Two brackets, 10 mm apart, hold the hand-set gun of a toy tank between them. A screw through both squeezes the gun's joint, and friction keeps its angle.

Measured from the deck's surface and from the face toward the gun:

- pivot: M2 screw, 15 mm above the deck
- fixing: one 2 mm tapping screw, 8 mm long, into the deck, 15 mm out from the gun's side; the deck offers 6.2 mm of depth
- squeeze: about 10 N along the pivot, which must reach the joint even if the parts between are a tenth of a millimetre short
- a battery box stands 9.5 mm behind the pivot
- pupils also use the bracket elsewhere, with 2 mm screws at 5 mm pitch

Quantity: 100,000 a year. A screwdriver must reach the fixing from above.

With the foot turned away from the gun, a screwdriver reaches its screw from above. The rest is an angle with two 20 mm legs, 10 mm wide, which leaves 4.5 mm to the battery box. Each leg has holes at 5, 10 and 15 mm; the third, 2.2 mm wide, takes the screw in use, and the other two are 2 mm for the pupils.

The walls are 2 mm ABS. Through the foot, an 8 mm screw leaves 6 mm for the deck's 6.2 mm. The upright must also give a little: over 13 mm of free height it bends at about 20 N/mm, so closing a 0.1 mm gap shared by both brackets costs 1 N of the 10. A much thicker wall would keep the squeeze for itself.

It is injection moulded, with one slide for the upright's holes. The upright tapers slightly for release and has its full 2 mm at the pivot. A 0.5 mm radius fills the inner corner.

The model, in build123d:

```python
"""Bracket. The origin is the middle of the heel; the foot runs along +y. The third hole of each leg takes a screw."""

import math
from build123d import *

PITCH = 5
GRID_HOLE = 2
CLEAR = 2.2  # for an M2 or 2 mm tapping screw
DRAFT = 1
ROOT_R = 0.5
BRACKET_LEG = 20
BRACKET_W = 10
BRACKET_WALL = 2
PIVOT_H = 3 * PITCH
SLOPE = math.tan(math.radians(DRAFT))


def upright_wall(z):
    """The upright thins toward its top; it has its full size at the pivot."""
    return BRACKET_WALL + (PIVOT_H - z) * SLOPE / 2


root = upright_wall(BRACKET_WALL)
with BuildPart() as bracket:
    with BuildSketch(Plane.YZ) as section:
        Polygon((0, 0), (BRACKET_LEG, 0), (BRACKET_LEG, BRACKET_WALL), (root, BRACKET_WALL), (upright_wall(BRACKET_LEG), BRACKET_LEG), (0, BRACKET_LEG), align=None)
        fillet(section.vertices().sort_by_distance((root, BRACKET_WALL, 0))[0], ROOT_R)
    extrude(amount=BRACKET_W / 2, both=True)
    with BuildSketch(Plane.XZ):
        Trapezoid(BRACKET_W, BRACKET_LEG, 90 - DRAFT / 2, align=(Align.CENTER, Align.MIN))
    extrude(amount=-BRACKET_LEG, mode=Mode.INTERSECT)
    for plane, depth in ((Plane.XY, BRACKET_WALL), (Plane.XZ, -root)):
        with BuildSketch(plane):
            with Locations((0, PITCH), (0, 2 * PITCH)):
                Circle(GRID_HOLE / 2)
            with Locations((0, PIVOT_H)):
                Circle(CLEAR / 2)
        extrude(amount=depth, mode=Mode.SUBTRACT)

result = bracket.part
```
